Ball mazes are screwed onto this plate, and six push rods tilt it from below. Origin at the centre, angles from the front, sizes in mm.

- Mazes: flat underneath, of any outline, so nothing may stand above the top face. They are held by M3 screws from below in three pairs, 15 apart, on lines 59.5 from the centre at 0°, 120° and 240°.
- Three blocks carry the plate at 60°, 180° and 300°. Each takes two M3 screws from above, 15 apart, 82.8 from the centre. Their heads are 6 across and 0.8 high.
- Ball joints move just outside the blocks: stay within a radius of 101.
- Maze and ball weigh 0.5 kg. A hand may press with 50 N at the maze screws.
- Every gram is moved by small servos.
- Indoors; ten a year.

The flat top decides how the blocks' screws are sunk. Countersunk heads would wedge acrylic apart, so flat-bottomed counterbores of 6.5 × 1 mm take the heads 0.2 mm below the face. In a 3 mm sheet that leaves 2 mm under them.

The hand's load falls midway between two blocks, 143 mm apart. The strip there is 55 mm wide: 50 × 143 / 4 / 82.5 ≈ 22 MPa, which acrylic should take briefly. It sags about 8 mm as a hinged strip; under the maze alone, less than 1 mm.

The outline is a 200 mm circle with three flats, 76.6 mm from the centre, and it has a 42 mm hole in the middle. The laser cuts outline and holes in one go, and the mill then sinks the six counterbores. The maze holes are 3.4 mm, clear for M3.

The model, in FreeCAD:

```python
"""Top plate."""

import math
import FreeCAD as App
import Part
from FreeCAD import Vector

M3_CLEAR = 3.4
RECESS_D, RECESS_DEPTH = 6.5, 1  # counterbore for the head of a block's screw; a countersunk head would wedge the acrylic apart
PLATE_R, FLAT_ANGLE, CENTRE_HOLE = 100, 80, 42
FLAT = PLATE_R * math.cos(math.radians(FLAT_ANGLE / 2))
TOP_T = 3
SIDES = (0, 120, 240)
CORNERS = (60, 180, 300)
MAZE_HOLE_R, MAZE_HOLE_PITCH = 59.5, 15
BLOCK_OUT = 95.8
BLOCK_PITCH = 15
BLOCK_SCREW_Y = 13


def turned(angle, x, y, z=0):
    return App.Rotation(Vector(0, 0, 1), angle).multVec(Vector(x, y, z))


BLOCK_HOLES = [turned(corner, s * BLOCK_PITCH / 2, BLOCK_SCREW_Y - BLOCK_OUT) for corner in CORNERS for s in (-1, 1)]
MAZE_HOLES = [turned(side, s * MAZE_HOLE_PITCH / 2, -MAZE_HOLE_R) for side in SIDES for s in (-1, 1)]

top = Part.makeCylinder(PLATE_R, TOP_T)
for side in SIDES:
    flat = Part.makeBox(PLATE_R, 2 * PLATE_R, TOP_T, Vector(FLAT, -PLATE_R, 0))
    top = top.cut(flat.rotated(Vector(0, 0, 0), Vector(0, 0, 1), side - 90))

top = top.cut(Part.makeCylinder(CENTRE_HOLE / 2, TOP_T))
for p in MAZE_HOLES + BLOCK_HOLES:
    top = top.cut(Part.makeCylinder(M3_CLEAR / 2, TOP_T, p))
for p in BLOCK_HOLES:  # the heads lie below the face, so that a maze lies flat
    top = top.cut(Part.makeCylinder(RECESS_D / 2, RECESS_DEPTH, p + Vector(0, 0, TOP_T - RECESS_DEPTH)))

result = top
Part.show(result)
```
